Sacks of salt are lifted on a row of tines that reach under them from both sides, nine on each jaw. 7,200 are needed a year, and a bent one is replaced at the machine.

Datum: the top of the bar that holds the tine, on the axis of its hole.
- Bar: 31.75 mm high; the upright hole goes through and is reamed to suit, up to 14 mm.
- An M8 set screw enters from the outer side, at half the bar's height. It must fix height and direction.
- The sack's underside lies 105 mm below the datum.
- Support must reach at least 170 mm inward from the hole.
- Load up to 85 N at the tip.
- The tine slides out from under a full paper or plastic sack and must not tear it.
- Salt dust, washing down.

One bend in a round rod gives both shank and tine, with no weld to crack or rust. At this number a bending machine makes it quickly, and a spare costs little.

The rod is 12.7 mm stainless 316. With 85 N at a tip 190 mm from the shank, the moment is 16 N m and the stress in the full rod 80 MPa. The weakest section is at the set screw's dimple, which leaves a section modulus of 97 mm³ out of 201. If the whole moment reaches it, the stress there is 167 MPa, still below the 205 at which the steel yields.

The shank is 115 mm long to the tine's centre line and stands 4 mm proud of the bar, so the tine's upper side meets the sack at 105 mm. The bend has a radius of 30 mm. Both ends are chamfered by 2 mm, which keeps the tip from catching the sack.

A dimple 8.2 mm wide and 3 mm deep, plus the drill's point, takes the set screw on the outer side. It sets height and direction at once, so a new finger lines up with its neighbours without measuring.

The part in FreeCAD (millimetres):

```python
"""Finger. The origin is the top end of the shank, 4 mm above the top of the bar; y is up, and the tine points inward, to -x."""

import FreeCAD as App
import Part
from FreeCAD import Vector

BAR = (25.4, 31.75, 720)
FINGER = 12.7
FINGER_DROP = 115
FINGER_REACH = 190
FINGER_BEND = 30
FINGER_TIP = 2
FINGER_PROUD, DIMPLE = 4, 3  # a set screw seats in the dimple and clocks the finger
DOWN = Vector(0, -1, 0)
INWARD = Vector(-1, 0, 0)


def drill(shape, at, way, d, depth):
    """Cuts a hole, with the point that the drill leaves."""
    tool = Part.makeCylinder(d / 2, depth + 3, at - way * 3, way)
    point = Part.makeCone(d / 2, 0, 0.3 * d, at + way * depth, way)
    return shape.cut(tool.fuse(point))


# Shank, bend and tine
shank = Part.makeCylinder(FINGER / 2, FINGER_DROP - FINGER_BEND, Vector(0, 0, 0), DOWN)
bend_start = Vector(0, FINGER_BEND - FINGER_DROP, 0)
section = Part.Face(Part.Wire(Part.makeCircle(FINGER / 2, bend_start, DOWN)))
bend = section.revolve(bend_start + INWARD * FINGER_BEND, Vector(0, 0, -1), 90)
tine = Part.makeCylinder(FINGER / 2, FINGER_REACH - FINGER_BEND, Vector(-FINGER_BEND, -FINGER_DROP, 0), INWARD)
finger = shank.multiFuse([bend, tine]).removeSplitter()

# Both end rims
rims = [e for e in finger.Edges if e.BoundBox.YMin > -0.01 or e.BoundBox.XMax < -FINGER_REACH + 0.01]
finger = finger.makeChamfer(FINGER_TIP, rims)

finger = drill(finger, Vector(FINGER / 2, -BAR[1] / 2 - FINGER_PROUD, 0), INWARD, 8.2, DIMPLE)

result = finger
Part.show(result)
```
